- Carries a 12 kg photo printer in a tapered robot body; mains units hang below.
- Datum: tray top, body's middle; y to the back.
- Four corner posts: inner faces at y = ±200.8, leaning in 8.5° upward. Their 5.5 mm holes lie 16 and 38 mm down, at x = ±175.7 and ±178.6. Side legs stand 379 mm apart.
- Printer: 275 x 366 mm, feet at (±110, ±150), slid in from the front; needs stops, removable keepers and a strap.
- Inverter below: holes at x = 85 and 169, y = ±104. Power strip: x = -100, y = ±103. Also three earth points and two cord clips.
- Cable bushings of 25 mm at (±161, ±150); a 37 mm plug passes near (-150, -60).
- A battery slides in underneath, reaching 16.5 mm below datum within x = ±65.
- 40 a year.

At this volume a laser-cut, folded sheet needs no tool of its own. I use 2 mm 5052-H32, which folds without cracking, and turn all four edges down for stiffness. The end flanges fold by 81.5°, so they lie flat on the leaning posts.

Those flanges have two depths. At each post they reach 47 mm down and take two M5 clinch nuts, which stiffens the frame's corners. Between them they are only about 11 mm deep, so the battery passes 5 mm below. That low part still suffices: the printer's feet bend each end by 29 N × 66 mm = 1.9 N m, about 30 MPa with a 20 mm strip of floor helping.

Pressed studs carry the units below, so no screw heads stand up under the printer. A 44 mm bushing hole passes the plug. Slots beside the printer take its strap.

The two front keeper holes lie 3.5 mm from the bend and would distort in folding, so they are drilled afterwards.

CAD program (CadQuery, mm):

```python
"""Printer tray."""

import math
import cadquery as cq

SHELL_W, SHELL_D = 450, 500  # at the hem
TOP_W, TOP_D = 170, 180
SHELL_Z, TOP_Z = 70, 1145
SIDE_LEAN = math.degrees(math.atan((SHELL_W - TOP_W) / 2 / (TOP_Z - SHELL_Z)))
FRONT_LEAN = math.degrees(math.atan((SHELL_D - TOP_D) / 2 / (TOP_Z - SHELL_Z)))
SIDE_T, SKIN_T = 2, 1.5  # side panels; front shell and back panel
POT_H = 6
STRIKE_T = 4
POST_T = 3
POST_IN = SKIN_T + STRIKE_T + POT_H  # the posts stand this far behind the front and the back
POST_BOLT = 19
DECK_T, DECK_IN, DECK_LIP = 2, 12, 18
TRAY_Z = 302  # top face of printer tray
DECK_BOLTS = (16, 38)  # below the top face
TRAY_RISERS = [(161, -150), (161, 150), (-161, 150), (-161, -150)]
DECK_WAY = 25
CORD_WAY, CORD_RISER = 44, (-150, -60)  # the printer's cord goes through with its 37 mm plug
STRAP_W = 25
PRINTER_STRAP_Y = -132
PRINTER = (275, 366, 170)
STOP_OFF, KEEPER_OFF = 4.2, 8.2  # battery and printer each slide in against two stops; two thumb screws then stand before the printer
PRINTER_STOPS = [(x, PRINTER[1] / 2 + STOP_OFF) for x in (-100, 100)]
PRINTER_KEEPERS = [(x, -PRINTER[1] / 2 - KEEPER_OFF) for x in (-60, 60)]
INVERTER_AT = (127, 0)
INVERTER_HOLES = [(x, y) for x in (-42, 42) for y in (-104, 104)]
STRIP_AT = (-100, 0)
STRIP_HOLES = [(0, -103), (0, 103)]
EARTH_AT = [(100, 160), (-90, -160), (-90, 165)]  # one stud each for the inverter, the front shell and the back panel
CLIPS_AT = [(-40, 150), (0, 184)]
CLINCH = {4: (5.4, 7.9, 2), 5: (6.4, 8.7, 2)}  # shank, body, height
CLEAR = {3: 3.4, 4: 4.5, 5: 5.5, 6: 6.6, 8: 9}
X, Y, Z = cq.Vector(1, 0, 0), cq.Vector(0, 1, 0), cq.Vector(0, 0, 1)


def sin(degrees):
    return math.sin(math.radians(degrees))


def cos(degrees):
    return math.cos(math.radians(degrees))


def tan(degrees):
    return math.tan(math.radians(degrees))


FRONT = cq.Plane((0, -SHELL_D / 2, SHELL_Z), xDir=(-1, 0, 0), normal=(0, cos(FRONT_LEAN), -sin(FRONT_LEAN)))


def corner(z, side_in=0.0, front_in=0.0):
    """The point at height z that lies so far inside the right side and the front."""
    rise = z - SHELL_Z
    return cq.Vector(
        SHELL_W / 2 - rise * tan(SIDE_LEAN) - side_in / cos(SIDE_LEAN),
        -SHELL_D / 2 + rise * tan(FRONT_LEAN) + front_in / cos(FRONT_LEAN),
        z,
    )


def on(plane, point):
    """x and y of a point, seen square to a plane."""
    local = plane.toLocalCoords(point)
    return local.x, local.y


def both_hands(points):
    return [(hand * x, y) for x, y in points for hand in (1, -1)]


def fixings(heights):
    """Where the front legs of the posts are pierced, as x and y on the front."""
    return both_hands(on(FRONT, corner(z, SIDE_T + POST_BOLT, POST_IN + POST_T)) for z in heights)


def setback(thickness, angle=90):
    """From the outside corner of a bend to where the flat ends; the inside radius is one thickness."""
    return 2 * thickness * tan(angle / 2)


def flange(middle, along, half, angle, thickness, outline):
    """Sheet-metal flange, folded down from an edge of a level plate.
    middle: of the edge, on the plate's underside. outline: corners of the flat, with x against along and y outward."""
    outward = along.cross(Z)
    bend = (
        cq.Workplane(cq.Plane(middle, along, outward))
        .center(0, thickness / 2)
        .rect(2 * half, thickness)
        .revolve(angle, (0, -1.5 * thickness, 0), (1, -1.5 * thickness, 0))
    )
    normal = outward * sin(angle) + Z * cos(angle)
    origin = middle - Z * thickness + normal * thickness
    flat = cq.Workplane(cq.Plane(origin, along * -1, normal)).polyline(outline).close().extrude(thickness)
    return bend.union(flat)


def moved(points, origin):
    return [(x + origin[0], y + origin[1]) for x, y in points]


UNIT_STUDS = [*moved(INVERTER_HOLES, INVERTER_AT), *moved(STRIP_HOLES, STRIP_AT)]
TRAY_STUDS = [*UNIT_STUDS, *EARTH_AT, *CLIPS_AT]

# the top face is at z = 0, and the end flanges lie against the posts
angle = 90 - FRONT_LEAN
edge = corner(TRAY_Z, DECK_IN, POST_IN + POST_T)
w, d = edge.x, -edge.y - setback(DECK_T, angle)

lip = DECK_LIP - setback(DECK_T)
side = flange(
    cq.Vector(w, 0, -DECK_T), Y, d - 2, 90, DECK_T,
    [(2 - d, 0), (d - 2, 0), (d - 2, lip), (2 - d, lip)],
)

deep = DECK_BOLTS[-1] + 9 - setback(DECK_T, angle)
gusset = [(w + 4, 6), (w + 4, deep), (w - 24, deep), (w - 56, 8)]  # the tray's lip is low over the battery
end = flange(
    cq.Vector(0, -d, -DECK_T), X, w, angle, DECK_T,
    [(-w, 0), (w, 0), *gusset, *[(-x, y) for x, y in reversed(gusset)]],
)
post_face = cq.Plane(FRONT.origin + FRONT.zDir * (POST_IN + POST_T) - Z * TRAY_Z, FRONT.xDir, FRONT.zDir)
bolts = (
    cq.Workplane(post_face)
    .pushPoints(fixings([TRAY_Z - drop for drop in DECK_BOLTS]))
    .circle(CLINCH[5][0] / 2)
    .extrude(DECK_T)
)
end = end.cut(bolts)

tray = cq.Workplane("XY").rect(2 * w, 2 * d).extrude(-DECK_T)
for part in (side, end):
    tray = tray.union(part).union(part.rotate((0, 0, 0), (0, 0, 1), 180))

tray = (
    tray
    .pushPoints(TRAY_RISERS).hole(DECK_WAY, DECK_T)
    .pushPoints([CORD_RISER]).hole(CORD_WAY, DECK_T)
    .pushPoints(PRINTER_KEEPERS).hole(CLINCH[4][0], DECK_T)
    .pushPoints(TRAY_STUDS).hole(4, DECK_T)
    .pushPoints(PRINTER_STOPS).hole(CLEAR[4], DECK_T)
    .pushPoints(both_hands([(PRINTER[0] / 2 + 2, PRINTER_STRAP_Y)]))
    .slot2D(STRAP_W + 5, 4, 90)
    .cutBlind(-DECK_T)
)

result = tray
```
